This cover closes the back of a pipe facer's cast chain case outdoors, in rain; 200 a year. From the disc axis, seen from the front, the case follows a 339 mm radius, tangents and a 97.5 mm radius about (0, 551), with a 19 mm wall, a 60 mm wide bay along (-209, 380) to (-165, 465) and 20 mm posts at (0, 328.5) and (-188, 269). An 80 mm spindle turns at the origin, a 655 mm disc runs 1.6 mm behind and may press 3 kN on twelve pads at 320 to 329 mm radius, a 63 mm bearing carrier at (0, 551) must shift 1 mm before clamping and passes on 4.7 kN, and M4 screws hold a starter (124 x 46 mm about (0, 465)), a switch at (-200, 318) and (-196, 299) and cable clips at (-130, 339) and (-85, 360); grease enters at (-54, 521). A 6 mm wide foam gasket, squeezed in a rebate round the wall's outer edge, seals the joint, and a 130 mm felt ring between the sheet and a flange of the spindle seals the bore.

A flat lid needs no pattern, so I laser-cut it from 4.76 mm 5052 sheet, then drill, countersink and tap it from outside. That thickness leaves nearly seven threads in each M4 hole for starter, switch and clips, so nothing has to be reached from inside the case.

Eighteen M5 screws hold the cover. Their heads are countersunk, because the disc runs 1.6 mm away and its edge passes over most. Round the ring they stand 29 degrees apart, which leaves room for a pad between each pair. Where the pads cross the open chain case there is no wall beneath, so two of the screws pull the sheet onto the posts.

The carrier's hole is 65 mm, 1 mm clear all round, and eight 6.4 mm holes round it take clinch nuts. The spindle passes through a 92 mm bore with 6 mm to spare. The sheet is powder coated, but its joint face, the carrier's seat and the pads' track stay bare.

The model, in FreeCAD:

```python
"""Chain cover."""

import math
import FreeCAD as App
import Part
from FreeCAD import Vector

REST_OFFSET = 283
CLEAR = {3: 3.4, 4: 4.5, 5: 5.5, 6: 6.6, 8: 9, 10: 11}  # clearance holes by thread
CLINCH_HOLE = {3: 4.2, 5: 6.4}  # for clinch nuts
FACER_LEAN = 2
ROD_D = 60
ROD_RADIUS = REST_OFFSET * math.sqrt(2)
RING_R = 340
RING_WALL = 20
FLANK = 26  # of the chain case, from upright
WEB_LIP = 7
DRIVE_Y = 551
CROWN_R = RING_R - DRIVE_Y * math.sin(math.radians(FLANK))
COVER_T = 4.76
COVER_INSET = 1
COVER_BORE = 92
GRIP_SLOT = (Vector(-209, 380), Vector(-165, 465))
GRIP_SLOT_W = 44
BOSS_CORNER = 34
POST_ANGLES = (90, 125)
CARRIER_D = 63
CARRIER_FLOAT = 1
CARRIER_CIRCLE = 80
CARRIER_SCREWS = 8
NIPPLE_AT = Vector(-54, 521)  # grease falls on the chain as it runs onto the sprocket
SWITCH_HOLES = 20
SWITCH_HOLE_X = 50
SWITCH_ANGLE = 12
SWITCH_PRESS = 3.5
SWITCH_CLIP_START, SWITCH_CLIP_PITCH, SWITCH_CLIP_ANGLE, SWITCH_CLIPS = Vector(-130, 339), 50, 25, 2
STARTER_Y = 465
STARTER_SCREW_GRID = (124, 46, 2, 2)
SIDES = (-1, 1)


def polar(radius, angle, centre=Vector(0, 0, 0)):
    return centre + Vector(radius * math.cos(math.radians(angle)), radius * math.sin(math.radians(angle)), 0)


def circle_spots(diameter, count, start=0, centre=Vector(0, 0, 0)):
    return [polar(diameter / 2, start + 360 * k / count, centre) for k in range(count)]


def grid_spots(step_x, step_y, count_x, count_y):
    return [Vector((i - (count_x - 1) / 2) * step_x, (j - (count_y - 1) / 2) * step_y, 0) for i in range(count_x) for j in range(count_y)]


def line(start, end):
    return Part.LineSegment(start, end).toShape()


def short_arc(centre, start, end):
    """The arc of less than half a turn around the centre."""
    middle = (start - centre) + (end - centre)
    middle.normalize()
    return Part.Arc(start, centre + middle * (start - centre).Length, end).toShape()


def rod_seats(lean):
    """Middles of the upper and the lower guide rod, for a tool that hangs at this lean."""
    return polar(ROD_RADIUS, 135 - lean), polar(ROD_RADIUS, -45 - lean)


SUNK_HEAD = 2.24
HOOK_SEAT = rod_seats(FACER_LEAN)[0]
SWITCH_PLACE = polar(ROD_D / 2 - SWITCH_PRESS, SWITCH_ANGLE, HOOK_SEAT)
SWITCH_SCREWS = [polar(side * SWITCH_HOLES / 2, SWITCH_ANGLE + 90, polar(SWITCH_HOLE_X, SWITCH_ANGLE, SWITCH_PLACE)) for side in SIDES]
SWITCH_CLIP_PLACES = [polar(k * SWITCH_CLIP_PITCH, SWITCH_CLIP_ANGLE, SWITCH_CLIP_START) for k in range(SWITCH_CLIPS)]
STARTER_SCREWS = [Vector(0, STARTER_Y, 0) + spot for spot in grid_spots(*STARTER_SCREW_GRID)]
COVER_SCREW_INSET, COVER_SCREW_STEP = RING_WALL / 2 + COVER_INSET + 0.5, (90 + FLANK) / 4
POST_SPOTS = [polar(RING_R - COVER_SCREW_INSET, angle) for angle in POST_ANGLES]
DRIVE = Vector(0, DRIVE_Y, 0)
CARRIER_SPOTS = circle_spots(CARRIER_CIRCLE, CARRIER_SCREWS, centre=DRIVE)


def slot_across():
    """Direction across the hand slot, into the case."""
    along = GRIP_SLOT[1] - GRIP_SLOT[0]
    return Vector(along.y, -along.x, 0) * (1 / along.Length)


def case_outline(inset=0):
    """Ring and chain case: two circles and their tangents, with a bay behind the hand slot."""
    low, high = polar(RING_R - inset, FLANK), polar(CROWN_R - inset, FLANK, DRIVE)
    left_low, left_high = Vector(-low.x, low.y, 0), Vector(-high.x, high.y, 0)
    outward, upward = polar(1, 180 - FLANK), polar(1, 90 - FLANK)  # of the left flank
    bay_r = GRIP_SLOT_W / 2 + WEB_LIP + inset
    corner_r = BOSS_CORNER - inset

    # each end of the bay: a rounded corner at the flank, then an arc around the slot's end
    bay = []
    for end, side in zip(GRIP_SLOT, SIDES):
        depth = end.dot(outward) - (RING_R - inset - corner_r)
        reach = math.sqrt((bay_r + corner_r) ** 2 - depth ** 2)
        centre = end - outward * depth + upward * (side * reach)
        on_flank = centre + outward * corner_r
        on_arc = end + (centre - end) * (bay_r / (bay_r + corner_r))
        on_side = end + slot_across() * bay_r
        bay.append((end, centre, on_flank, on_arc, on_side))
    (end_1, centre_1, flank_1, arc_1, side_1), (end_2, centre_2, flank_2, arc_2, side_2) = bay

    return Part.Face(Part.Wire([
        Part.Arc(left_low, Vector(0, inset - RING_R, 0), low).toShape(),
        line(low, high),
        Part.Arc(high, Vector(0, DRIVE_Y + CROWN_R - inset, 0), left_high).toShape(),
        line(left_high, flank_2),
        short_arc(centre_2, flank_2, arc_2),
        short_arc(end_2, arc_2, side_2),
        line(side_2, side_1),
        short_arc(end_1, side_1, arc_1),
        short_arc(centre_1, arc_1, flank_1),
        line(flank_1, left_low),
    ]))


def cover_screw_spots():
    inset = COVER_SCREW_INSET
    low, high = polar(RING_R - inset, FLANK), polar(CROWN_R - inset, FLANK, DRIVE)
    right = [polar(RING_R - inset, FLANK - k * COVER_SCREW_STEP) for k in (1, 2, 3)] + [low + (high - low) * (k / 3) for k in range(4)]
    left = [Vector(-p.x, p.y, 0) for p in right]
    left[-2] = (GRIP_SLOT[0] + GRIP_SLOT[1]) * 0.5 + slot_across() * (GRIP_SLOT_W / 2 + WEB_LIP + inset)
    return left + right + [Vector(0, inset - RING_R, 0), Vector(0, DRIVE_Y + CROWN_R - inset, 0), *POST_SPOTS]


def hole(radius, spot=Vector(0, 0, 0)):
    return Part.makeCylinder(radius, COVER_T, spot)


cover = case_outline(COVER_INSET).extrude(Vector(0, 0, COVER_T))

holes = [hole(COVER_BORE / 2), hole(CARRIER_D / 2 + CARRIER_FLOAT, DRIVE)]
holes += [hole(CLINCH_HOLE[5] / 2, spot) for spot in CARRIER_SPOTS]
screw_r, head_r = CLEAR[5] / 2, SUNK_HEAD * 5 / 2
for spot in cover_screw_spots():
    holes.append(hole(screw_r, spot))
    holes.append(Part.makeCone(head_r, screw_r, head_r - screw_r, spot))  # 90 degree countersink
holes += [hole(4 / 2, spot) for spot in SWITCH_SCREWS + SWITCH_CLIP_PLACES + STARTER_SCREWS]  # M4
holes.append(hole(8 / 2, NIPPLE_AT))  # M8 x 1

result = cover.cut(holes)
Part.show(result)
```
